- One of four legs under a sideboard in a light 1950s style. It carries up to 550 N, and 150 N sideways at the foot when shoved.
- Datum: its inner top corner, 182 mm above the floor.
- Long rail: 24 mm thick, with a shoulder that leans outward by 17 degrees going down. Its tenon, square to that shoulder, is 10 mm thick, 28 long and 36 high, and level with the leg's top.
- Stretcher: 22 mm wide and 25 high, with 3 mm rounded edges. It stands upright and meets one face, centred 51 mm out and 95 mm down. Its end is drilled for a 4 x 35 mm screw.
- Glide: 18 mm across and 5 high, with a 4 x 16 mm screw. Against tipping, it should sit well toward the face away from the stretcher.
- Walnut tables stand beside it.
- 600 a year of this hand.

The grain must run down the leg, or the splay could split it. So it is routed from 30 mm planed walnut with the grain along the inner edge, which follows the rail's 17 degree shoulder. It tapers from 55 mm at the top to 36 at the foot, enough to surround the glide.

The mortise is open at the top and 29 mm deep, with cheeks of 9.9 mm. Two round reliefs in its lower corners leave a flat end, on which the tenon bears, and thin the cheeks to 6.4 mm there.

The stretcher is housed 15 mm deep, so wood takes the racking and the screw only clamps. The housing is turned 17 degrees to the grain to keep the stretcher upright. From the opposite face, a 10 mm hole 6 deep sinks the screw's head under a plug and leaves 9 mm of wood to clamp.

The glide's pilot is 3 mm off centre, toward the outer face.

CAD program (CadQuery, mm):

```python
"""Leg."""

from math import radians, tan
import cadquery as cq

FIT = 0.2
HOLE_ROOM = 1
LEG_SCREW = (4, 35, 2.8, 4.5)
LEG_H = 177
LEG_TOP = 55
LEG_FOOT = 36
LEG_R = 1.5
SPLAY = 17
LEG_X = 542  # inner top corner
LEG_T = 30
TENON_T = 10
TENON_L = 28
TENON_H = 36
MORTISE_RELIEF = 3.5  # at both corners, so that the mortise ends flat under the tenon
STRETCHER_W, STRETCHER_H, PLUG_D, PLUG_X, PLUG_Z = 22, 25, 10, 593, 87
STRETCHER_R, HOUSING, PLUG_L = 3, 15, 6  # the stretcher is housed in the leg and screwed under the plug
GLIDE_H = 5
GLIDE_SCREW, GLIDE_OUT = (4, 16, 2.8), 3  # diameter, length, pilot; offset toward the leg's outer face
BASE_H = GLIDE_H + LEG_H
SLANT = tan(radians(SPLAY))
LEG_WALL = LEG_T - HOUSING - PLUG_L

# Points out and up from the leg's inner top corner, as the leg stands. It is turned before the mortise is cut, so that y then runs with the grain.
LEG_OUTLINE = [(0, 0), (LEG_TOP, 0), (LEG_H * SLANT + LEG_FOOT, -LEG_H), (LEG_H * SLANT, -LEG_H)]
LEG_PLUG = (PLUG_X - LEG_X, PLUG_Z - BASE_H)
LEG_SOLE = (LEG_H * SLANT + LEG_FOOT / 2, -LEG_H)


def pilot(screw, through):
    """Diameter and depth of the pilot hole for a screw that passes through so much first."""
    return screw[2], screw[1] - through + HOLE_ROOM / 2


housing = (
    cq.Workplane("XY", origin=(*LEG_PLUG, LEG_T / 2 - HOUSING))
    .rect(STRETCHER_W + FIT, STRETCHER_H + FIT)
    .extrude(HOUSING)
    .edges("|Z")
    .fillet(STRETCHER_R)
)

# the mortise is open at the top
mortise = (
    cq.Workplane("YZ")
    .rect(2 * TENON_H, TENON_T + FIT)
    .extrude(TENON_L + HOLE_ROOM)
    .union(
        cq.Workplane("YZ")
        .center(MORTISE_RELIEF - TENON_H, 0)
        .slot2D(TENON_T + FIT + 2 * MORTISE_RELIEF, 2 * MORTISE_RELIEF, 90)
        .extrude(TENON_L + HOLE_ROOM)
    )
)

leg = (
    cq.Workplane("XY")
    .polyline(LEG_OUTLINE)
    .close()
    .extrude(LEG_T / 2, both=True)
    .edges("not(|X or |Z)")
    .fillet(LEG_R)
    .cut(housing)
    .copyWorkplane(cq.Workplane("YX", origin=(*LEG_PLUG, -LEG_T / 2)))
    .hole(PLUG_D, PLUG_L)
    .copyWorkplane(cq.Workplane("YX", origin=(*LEG_PLUG, PLUG_L - LEG_T / 2)))
    .cskHole(LEG_SCREW[3], 2 * LEG_SCREW[0], 90, LEG_WALL)
    .copyWorkplane(cq.Workplane("XZ", origin=(*LEG_SOLE, -GLIDE_OUT)))
    .hole(*pilot(GLIDE_SCREW, 0))
    .rotate((0, 0, 0), (0, 0, 1), -SPLAY)
    .cut(mortise)
)

result = leg
```
